- Holds a flat-fan spray tip on a drone's nozzle and comes off by a quarter turn, in gloves. Heights are from the nozzle stub's end face.
- Stub: acetal, 15 mm round for 15.6 mm upwards. Two opposite lugs, 19 mm across and 4 mm wide, lie from 4.1 to 6.6 mm up, at 45 degrees to the fan.
- Below the stub: a 15 mm rubber gasket, 2.5 mm thick and to be squeezed to 2 mm, then the tip.
- Tip: 15 × 2 mm flange and a 10 mm body with flats 8 mm apart, ending 13.5 mm below the gasket. The cap must set the fan's direction.
- Liquid at 3.5 bar, vibration, chemicals.
- 1,400 a year.

Acetal stands the chemicals, and 1,400 a year carries a simple mould. The lugs are acetal too, and it rubs and wears more on itself than on most other materials, but a cap that is only turned now and then by hand can bear that. Undercut tracks would need side cores, so I mould plain bores and mill the two lug slots from the sides.

The lugs enter by a slotted way and turn 90 degrees. The track climbs to a crest 0.3 mm above its seat: the gasket is squeezed to 1.7 mm in passing and springs back to 2 mm, so the cap clicks and vibration can't turn it back freely. Pressure over the 15 mm gasket pushes with only 62 N.

The tip's flange rests on a floor 14.6 mm from the cap's mouth. The opening below it has flats 8.4 mm apart, which key the tip and so aim the fan. The cap is 24 mm long, and the tip's end stands 2.1 mm proud of it. Ten ribs out to 30 mm diameter give gloves a grip.

CAD program (build123d, mm):

```python
"""Nozzle cap; z runs from its mouth toward the tip.

STUB_Z (the stub's end face), BAYONET_Z (the lugs' upper face) and NUT_TOP (the cap's mouth) are heights from the axis of the tube that carries the nozzle.
"""

from build123d import *

CAP_RIB = 3
STUB_D = 15
STUB_Z = -63.6
BAYONET_D = 19
BAYONET_W = 4
BAYONET_Z = -57
BAYONET_TURN = 90
TRACK_FLOOR, TRACK_H, TRACK_RAMP = 3.6, 3.5, [(-4, -0.8), (2, 0.3), (3.4, 0)]  # the lugs' slots in the cap: a ramp, a crest that they click over, and their seat
TIP_D = 10
TIP_FLATS = 8
TIP_T = 2
TIP_SET = 2
NUT_D, NUT_R, NUT_WALL, NUT_TOP, NUT_L, NUT_RIBS = 30, 11.4, 2.4, -53, 24, 10
MIN = (Align.CENTER, Align.CENTER, Align.MIN)


def outline(points):
    """A polygon of (x, y) or (x, y, corner radius)."""
    with BuildSketch() as sketch:
        Polygon(*[p[:2] for p in points], align=None)
        for p in points:
            if len(p) > 2:
                fillet(sketch.vertices().sort_by_distance((*p[:2], 0))[0], p[2])
    face = sketch.sketch.face()
    return face if face.normal_at().Z > 0 else -face


def half_section(points):
    """(r, z) points, to be revolved about z."""
    return Plane.XZ * outline(points)


def grip_ribs(r, reach, low, high, count):
    """Upright ribs round a cap, from radius r out to reach."""
    with BuildPart() as ribs:
        with BuildSketch(Plane.XY.offset(low)):
            with PolarLocations((r + reach) / 2, count):
                RectangleRounded(reach - r, CAP_RIB, 1)
        extrude(amount=high - low, taper=1)
    return ribs.part


NUT_SEAT, NUT_LEDGE = NUT_TOP - STUB_Z + TIP_SET + TIP_T, NUT_TOP - BAYONET_Z  # z from the cap's mouth toward the tip
NUT_OUTSIDE = [(0, NUT_L), (TIP_D / 2 + 2.6, NUT_L, 1), (TIP_D / 2 + 3, NUT_SEAT + NUT_WALL + 1.5), (NUT_R, NUT_SEAT + 1.5, 2), (NUT_R + 0.3, 0), (0, 0)]
TRACK = [(y, NUT_LEDGE + z) for y, z in [(-NUT_D, TRACK_RAMP[0][1]), *TRACK_RAMP, (NUT_D, 0), (NUT_D, TRACK_H), (-NUT_D, TRACK_H)]]


def cap_room():
    """The bore, the lugs' way in, and the seat that keys the tip."""
    with BuildPart() as room:
        Cone(STUB_D / 2 + 0.35, STUB_D / 2 + 0.2, NUT_SEAT, align=MIN)
        for z, length, d, width, turn in ((0, NUT_LEDGE + TRACK_H, BAYONET_D + 0.7, BAYONET_W + 1.4, -BAYONET_TURN / 2), (NUT_SEAT, NUT_L - NUT_SEAT, TIP_D + 0.6, TIP_FLATS + 0.4, 0)):
            with BuildSketch(Plane.XY.offset(z)):
                Circle(d / 2)
                Rectangle(2 * d, width, rotation=turn, mode=Mode.INTERSECT)
            extrude(amount=length, taper=0.6)
    return room.part


tracks = (0, 180)

with BuildPart() as cap:
    revolve(half_section(NUT_OUTSIDE))
    add(grip_ribs(NUT_R - 1.4, NUT_D / 2, 0, NUT_SEAT, NUT_RIBS))
    add(cap_room(), mode=Mode.SUBTRACT)
    for turn in tracks:
        extrude(Rot(0, 0, turn) * (Plane.YZ.offset(TRACK_FLOOR) * outline(TRACK)), amount=NUT_D, mode=Mode.SUBTRACT)

result = cap.part
```
